- One of two uprights that carry a humanoid robot's shoulders above its hips.
- It stands between two level plates, 386 mm apart: 8 mm thick below, 6 mm above. M5 x 20 bolts come through each plate, at 10 mm in front of and behind the post's axis.
- An electronics tray is screwed to its rear face, 20 mm behind the axis, with M4 at 130 and 210 mm above the lower plate.
- A handle is screwed to the same face with M4 at 342 and 366 mm.
- Worst load: a stalled shoulder drive bends the post by 24 N m, fore and aft. When the robot lies on its handle, each post takes 64 N, pushed forward at 354 mm.
- The tray's position is set at assembly.
- Dry indoor use. 100 pieces a year.

Slotted 20 x 40 profile in 6063-T6 answers nearly every interface as bought. The 40 mm side lies fore and aft, so its narrow rear face is 20 mm behind the axis, where tray and handle sit. M4 nuts slide in that face's slot, so four cross holes fall away and the heights can be set at assembly.

The work left is a saw cut to 386 mm and tapping. The profile's two cores lie 20 mm apart, on the bolts' spacing, and take M5 threads directly. They are tapped 17 mm deep. The bolts enter 12 mm below and 14 mm above, so none reaches the end of its thread.

A stalled shoulder drive puts 24 N m on the foot, slightly more than the 64 x 0.354 = 23 N m of the robot on its back. Over 20 mm that is at most 1,200 N on one bolt, which an M5 with 12 mm of thread in aluminium bears.

The part in FreeCAD (millimetres):

```python
"""Torso post."""

import FreeCAD as App
import Part
from FreeCAD import Vector

HIP_Z = 990
HIP_T = 8
POST, POST_SLOT = (20, 40), 6  # 20 x 40 profile with slot 6
TOP_Z = 1384
POST_LENGTH, POST_THREAD = TOP_Z - HIP_Z - HIP_T, 17
POST_TOP_BOLT_D = 5


def polygon(points):
    return Part.Face(Part.makePolygon([Vector(u, v, 0) for u, v in [*points, points[0]]]))


def symmetric(half):
    """The whole outline from its half at +x."""
    return [*half, *((-u, v) for u, v in half[::-1] if u)]


def post_section():
    """20 x 40 slot-6 profile; the slots in its narrow faces take the tray's nuts."""
    width, depth = POST
    r = 1.5
    slot = symmetric([(POST_SLOT / 2, 0.5), (POST_SLOT / 2, -1.8), (6, -1.8), (6, -2.8), (2.8, -6)])
    core = Part.makePlane(width - 2 * r, depth - 2 * r, Vector(r - width / 2, r - depth / 2, 0))
    outline = core.makeOffset2D(r)
    cuts = []
    for x, y, angle in [(0, depth / 2, 0), (0, -depth / 2, 180), *((s * width / 2, y, -s * 90) for s in (1, -1) for y in (-10, 10))]:
        cuts.append(polygon(slot).rotated(Vector(0, 0, 0), Vector(0, 0, 1), angle).translated(Vector(x, y, 0)))
    cuts.append(polygon(symmetric([(2.8, -6), (8, -1.2), (8, 1.2), (2.8, 6)])))
    for y in (-10, 10):
        cuts.append(Part.Face(Part.Wire(Part.makeCircle(2.1, Vector(0, y, 0)))))
    return outline.cut(cuts).Faces[0]


post = post_section().extrude(Vector(0, 0, POST_LENGTH))
threads = [
    Part.makeCylinder(POST_TOP_BOLT_D / 2, POST_THREAD, Vector(0, y, z))
    for z in (0, POST_LENGTH - POST_THREAD)
    for y in (-10, 10)
]

result = post.cut(threads)
Part.show(result)
```
